This block holds everything that dips into a titration cup, and is lowered until its underside is 87 mm above the cup's floor. The cup's mouth is 48.8 mm wide inside. Take the cup's axis and the underside as datum. A carriage face stands at x = 57 mm, with two ears 15 mm long and 11 mm high, at y from 14 to 25 on each side, each with an M4 thread at x = 49.5 and 4.2 mm fillets where it meets the face. The block takes two electrodes in 14 mm sleeves whose 16 mm collars must seat at z = 14, an M8 suction tip reaching 110 mm below its shoulder, an M6 dosing tip reaching 98 mm, and room for a second one. Suction should end within 5 mm of the floor. Rinse water at 1 bar comes through an M6 union and must wash probes and tips. Payload is 1 kg, among acids and alkalis; 200 a year.

Polypropylene stands up to the titrants, and at 200 a year it is milled from plate. The thickness follows from the suction tip: with its shoulder on top of a 26 mm block, it ends 3 mm above the floor, and the dosing tip 15 mm.

In plan the block is a 35 mm radius round the cup's axis, run straight back to the carriage. A rebate 11 mm high drops over the ears and leaves 15 mm above them for two M4 screws. Both probe bores have counterbores 12 mm deep, which put the collars at z = 14, with 6 mm of wall between them.

The spare port lies outside the crowded middle and leans 15 degrees inward, so its tip ends over the cup's centre.

The rinse jets need no outside pipes. One 4.2 mm gallery is drilled from the back and plugged, and five 1.5 mm jets leave it. Four are aimed at the two probes and two tips, 28 mm under the block. None of these reaches a second dosing tip in the spare port, which must be washed too, so the fifth runs from the gallery's axis at x = 19.5 toward the point x = -7.5, y = -2.2, z = -50 on that tip's axis, 19 mm above its end. Aimed 28 mm down like the others, it would clip the nearer electrode; at 50 mm it passes that electrode's 12 mm shaft with 1.7 mm to spare.

The part in CadQuery (millimetres):

```python
"""Head."""

import math
import cadquery as cq

CLEAR = {3: 3.4, 4: 4.5, 5: 5.5, 6: 6.6, 8: 9}
SLEEVE_D = 14
CUP_CIRCLE_R = 172
HEAD_T = 26
HEAD_R = 35
HEAD_BACK = 229
EAR_L = 15
EAR_Y = (14, 25)
EAR_H = 11
CARRIAGE_CORNER = 4.2
SUCTION_AT, SPRAY_AT, DOSE_AT = (17, 3), (31, -10), (13, 13)  # the dosing tip stands beside the suction tip
SPARE_AT, SPARE_LEAN = (-27, -8), 15  # the port for a second dosing tip leans toward the cup's axis, so that its tip ends over the cup's middle
PROBE_AT, PROBE_SINK = [(-9, 10), (-4, -12)], 12  # an electrode in its sleeve ends 15 above the cup's floor; without one, the lead's plug is parked in the first port
GALLERY_Z, GALLERY_L, UNION_INSERT = 16, 49, 8  # rinse passage in the head
JETS, JET_D, JET_DROP = [(10, PROBE_AT[0]), (13, DOSE_AT), (17, PROBE_AT[1]), (22, SUCTION_AT), (19.5, (-7.5, -2.2), 50)], 1.5, 28  # where each jet leaves the gallery, what it is aimed at, and how far under the head; the last is for a tip in the spare port, and aimed lower to pass the probe
SLEEVE_COLLAR_D = 16
HEAD_L = HEAD_BACK - CUP_CIRCLE_R


def jet(x, target, drop=JET_DROP):
    """A nozzle from just under the head up into the rinse gallery, in line with a point on its target's axis."""
    root = cq.Vector(x, SPRAY_AT[1], GALLERY_Z)
    way = (root - cq.Vector(*target, -drop)).normalized()
    mouth = root - way * ((GALLERY_Z + 0.5) / way.z)
    return cq.Solid.makeCylinder(JET_D / 2, (GALLERY_Z - 0.8) / way.z, mouth, way)


EAR_SPOTS = [(-EAR_L / 2, side * sum(EAR_Y) / 2) for side in (-1, 1)]
SPARE_WAY = (
    cq.Vector(*SPARE_AT, 0).normalized() * -math.sin(math.radians(SPARE_LEAN))
    - cq.Vector(0, 0, 1) * math.cos(math.radians(SPARE_LEAN))
)
SPARE_MOUTH = cq.Vector(*SPARE_AT, HEAD_T) - SPARE_WAY * 1.5

plan = (
    cq.Workplane("XY")
    .moveTo(0, -HEAD_R)
    .lineTo(HEAD_L, -HEAD_R)
    .lineTo(HEAD_L, HEAD_R)
    .lineTo(0, HEAD_R)
    .threePointArc((-HEAD_R, 0), (0, -HEAD_R))
    .close()
)
part = plan.extrude(HEAD_T).edges("|Z").edges(">X").fillet(1.5)

# rebate for the carriage's ears
rebate = (
    cq.Workplane("XY", origin=(HEAD_L, 0, 0))
    .box(2 * (EAR_L + 3.5), 2 * (EAR_Y[1] + CARRIAGE_CORNER) + 0.6, EAR_H, centered=(True, True, False))
    .edges("|Z")
    .fillet(3.5)
)
part = part.cut(rebate)

# holes from the top; threads stand at their major diameter
part = (
    part.faces(">Z")
    .workplane(origin=(0, 0, HEAD_T))
    .pushPoints([(HEAD_L + x, y) for x, y in EAR_SPOTS])
    .cboreHole(CLEAR[4], 8, 5)
    .pushPoints([SUCTION_AT])
    .hole(8)
    .pushPoints([DOSE_AT])
    .hole(6)
    .pushPoints(PROBE_AT)
    .cboreHole(SLEEVE_D, SLEEVE_COLLAR_D + 0.5, PROBE_SINK)
    .pushPoints([SPRAY_AT])
    .hole(7, UNION_INSERT + 1)
)

# spare port and its 90 degree seat
part = part.cut(cq.Workplane(obj=cq.Solid.makeCylinder(6 / 2, HEAD_T + 4, SPARE_MOUTH, SPARE_WAY)))
part = part.cut(cq.Workplane(obj=cq.Solid.makeCone(10.6 / 2, 5 / 2, (10.6 - 5) / 2, SPARE_MOUTH, SPARE_WAY)))

# rinse gallery, the thread for its plug, and the nozzles
gallery_end = cq.Workplane("YZ", origin=(HEAD_L, SPRAY_AT[1], GALLERY_Z))
part = part.cut(gallery_end.circle(4.2 / 2).extrude(-GALLERY_L))
part = part.cut(gallery_end.circle(5 / 2).extrude(-12))
for aim in JETS:
    part = part.cut(cq.Workplane(obj=jet(*aim)))

result = part
```
